The 10 litre tank of our spraying drone is a polyethylene (HDPE) moulding with a 3 mm wall and a plain 82 mm hole on top. It needs a neck for the cap, 120 a year. Datum: the tank's outer skin, on the hole's axis, z outwards.

The cap has a 96 × 3 mm thread. Its skirt ends at z = 4 when closed and is 114 mm across. Its rubber gasket, 2 mm thick and 84 to 96.6 mm in diameter, should be pressed to 1.6 mm against a seat at z = 21.6. A strainer basket, 75 mm across under an 85 mm flange 1.5 mm thick, hangs in the neck and must not hold the cap off its gasket.

Customers close the cap by hand, in wet gloves, and the tank may be tipped in a van. Joint and neck must stay tight against water-based mixes.

Only the same plastic melts into the tank, so the neck is HDPE and is spin-welded on. Turning gives it a cleaner thread than the tank's own moulding would.

An 81.8 mm spigot centres it in the hole. The weld flange is 100 mm across and 2.5 mm thick, and hides under the cap's skirt. The thread begins above a plain relief, and the neck ends at z = 20, where the gasket is pressed to 1.6 mm.

A gloved hand has little force to give, so the end is a bead only 0.8 mm wide. With friction taken as 0.2 on thread and gasket, a 3 N m twist gives roughly 3,000 / 19.2 = 156 N, which on 229 mm² is 0.7 MPa. A flat end as wide as the whole wall would meet the gasket on about 1,120 mm² and get a fifth of that.

The bore is 76 mm, for the basket. Its flange lies on a step 2 mm below the bead, so its top is 0.5 mm below the bead and just clear of the gasket.

CAD program (build123d, mm):

```python
"""Filler neck."""

from build123d import *

EDGE = 0.5  # lead-in chamfer
TANK_WALL = 3
FILLER_THREAD, FILLER_PITCH, FILLER_NECK, FILLER_BORE, FILLER_HOLE, FILLER_FLANGE = 96, 3, 20, 76, 82, 100
NECK_FLANGE_T = 2.5


def neck_out(thread, pitch, high, hole, flange):
    root, run_out = thread / 2 - 0.75 * pitch, NECK_FLANGE_T + 1.5 * pitch
    return [(hole / 2 - 0.1 - EDGE, -TANK_WALL), (hole / 2 - 0.1, EDGE - TANK_WALL), (hole / 2 - 0.1, 0), (flange / 2, 0), (flange / 2, NECK_FLANGE_T), (root, NECK_FLANGE_T), (root, run_out),
            (thread / 2, run_out), (thread / 2, high - 0.65 * pitch), (thread / 2 - 0.65 * pitch, high)]


BEAD_W = 0.8
STRAINER_SEAT = 2
FILLER_NECK_OUT = neck_out(FILLER_THREAD, FILLER_PITCH, FILLER_NECK, FILLER_HOLE, FILLER_FLANGE)
BEAD_R = FILLER_NECK_OUT[-1][0] - BEAD_W
FILLER_NECK_IN = [(FILLER_BORE / 2, -TANK_WALL), (FILLER_BORE / 2, FILLER_NECK - STRAINER_SEAT), (BEAD_R - STRAINER_SEAT, FILLER_NECK - STRAINER_SEAT), (BEAD_R, FILLER_NECK)]


def half_section(outside, inside=(), axis=Axis.Z):
    """The section of a turned piece from its (radius, length) points, both lists running the same way."""
    core = list(inside) or [(0, outside[0][1]), (0, outside[-1][1])]
    if core[0][1] != outside[0][1]:
        core.insert(0, (0, outside[0][1]))
    if core[-1][1] != outside[-1][1]:
        core.append((0, outside[-1][1]))
    points = [*outside, *reversed(core)]
    with BuildSketch(Plane.XZ if axis == Axis.Z else Plane.XY) as section:
        Polygon(*(points if axis == Axis.Z else [(a, r) for r, a in reversed(points)]), align=None)
    return section.sketch


with BuildPart() as neck:
    revolve(half_section(FILLER_NECK_OUT, FILLER_NECK_IN), Axis.Z)

result = neck.part
```
